This is the right wall of a sealed, welded vehicle hull. X runs forward and Z up, from the floor midway between the axles.

- The neighbouring plates meet it along (−815, 826), (−815, 369), (−700, 232), (872, 232), (1135, 384) and (778, 826).
- Two wheel-bearing housings, 132 mm across here, pass through at Z 375. Their centres slide between 433 and 449 mm fore and aft of the middle. Ring plates 244 mm across cover these places outside.
- Each hub brings 3.9 kN down, about 1.9 kNm of tilting moment and up to 16.3 kN of chain pull along the wall. Uprights beside each hub, inside, carry the moment to floor and deck.
- Four M12 cap screws inside, heads 18 mm across, at X 43.6 and 186.4, Z 333.8 and 416.3, need straight driver access that can be closed again.
- A leak-test connection, M10 x 1, goes high in the wall.
- Hands and straps touch the lower edges. Wet, muddy use.
- 50 a year.

The neighbours fix the outline, so the choices are plate and openings. I take 6 mm S355, cut by laser. It welds readily to the rest of the hull, and the uprights, not the skin, carry the hub moment. Chain pull gives 16,300/(456 × 6) = 6 MPa beside a hub opening.

Each hub opening is an oblong of 154 x 138 mm centred 441 mm from the middle. A 132 mm housing keeps 3 mm all round at both ends of its 16 mm slide. The ring plate outside does the guiding and sealing, so a laser-cut edge is good enough here.

The four access holes are tapped M24 x 1.5 for standard sealing plugs, and an 18 mm screw head passes through them. The M10 x 1 test port sits at X 230, Z 782, well above the hub openings.

The rear, heel, belly and chin edges are ground 0.4 mm on both faces. Deck and nose plate cover the other edges, so those stay as cut.

CAD program (build123d, mm):

```python
"""Side plate, drawn flat: X forward from midway between the axles, Y up from the floor (the brief's Z), Z outward from the wall's inner face."""

from math import cos, radians, sin, tan
from build123d import *

PLATE = 6
THICK = 8
EDGE_BREAK = 0.4  # ground on the rear and lower edges, which hands and straps touch
BELLY_Z, DECK_Z = 232, 834
DECK_UNDER = DECK_Z - THICK
TIP_X, TIP_Z, NOSE_ANGLE, CHIN_ANGLE = 1140, 388, 51, 30
REAR_X = -815
HEEL_X = -700
HEEL_ANGLE = 50
HEEL_Z = BELLY_Z + (HEEL_X - REAR_X) * tan(radians(HEEL_ANGLE))
NOSE_SIN, NOSE_COS = sin(radians(NOSE_ANGLE)), cos(radians(NOSE_ANGLE))
BEAK_X, BEAK_Z = TIP_X - PLATE * NOSE_SIN, TIP_Z - PLATE * NOSE_COS
CHIN_X = BEAK_X - (BEAK_Z - BELLY_Z) / tan(radians(CHIN_ANGLE))
DECK_FRONT = BEAK_X - (DECK_Z - BEAK_Z) * NOSE_COS / NOSE_SIN
TEST_PORT_AT = (230, 782)
TEST_PORT_D = 10
TYRE_R, WHEELBASE = 375, 870
AXLE_X, AXLE_Z = WHEELBASE / 2, TYRE_R
TAKE_UP = (-2, 14)
SLIDE, SLIDE_MIDDLE = TAKE_UP[1] - TAKE_UP[0], sum(TAKE_UP) / 2
SPIGOT_D = 136
DRIVE_X = 115
REDUCER_CIRCLE = 165
REDUCER_BOLT_ANGLES, ACCESS_D = (30, 150), 24  # of the four cap screws inside, each in line with a plugged hole in this plate


def polar(radius, angle):
    return radius * cos(radians(angle)), radius * sin(radians(angle))


def mirrored_bolts(diameter, angles):
    """Places on a bolt circle, at these angles to each side of X."""
    return [polar(diameter / 2, side * angle) for side in (1, -1) for angle in angles]


def corners(half, centre=(0, 0)):
    """The two or four holes of a rectangular pattern."""
    return sorted({(centre[0] + i * half[0], centre[1] + j * half[1]) for i in (-1, 1) for j in (-1, 1)})


REDUCER_BOLT_AT = mirrored_bolts(REDUCER_CIRCLE, REDUCER_BOLT_ANGLES)


def access_holes(drive_x):
    return corners(REDUCER_BOLT_AT[0], (drive_x, AXLE_Z))


def lower_edges(plate):
    """Of a side plate, on both faces: its rear end, heel, belly line and chin. Deck and nose plate cover the rest."""
    outline = [edge for face in plate.faces().filter_by(Plane.XY) for edge in face.outer_wire().edges()]
    return [edge for edge in outline if edge.center().Y < BEAK_Z or edge.center().X < HEEL_X]


def side_plate(drive_x):
    shoulder = DECK_FRONT + THICK * NOSE_COS / NOSE_SIN
    with BuildPart() as plate:
        with BuildSketch():
            Polygon((REAR_X, DECK_UNDER), (REAR_X, HEEL_Z), (HEEL_X, BELLY_Z), (CHIN_X, BELLY_Z), (BEAK_X, BEAK_Z), (shoulder, DECK_UNDER), align=None)
            with Locations(*corners((AXLE_X + SLIDE_MIDDLE, 0), (0, AXLE_Z))):
                SlotCenterToCenter(SLIDE, SPIGOT_D + 2, mode=Mode.SUBTRACT)
        extrude(amount=PLATE)
        chamfer(lower_edges(plate.part), EDGE_BREAK)
        with Locations(*access_holes(drive_x)):
            Hole(ACCESS_D / 2)
    return plate.part


blank = side_plate(DRIVE_X)
with BuildPart() as plate:
    add(blank)
    with Locations(TEST_PORT_AT):
        Hole(TEST_PORT_D / 2)

result = plate.part
```
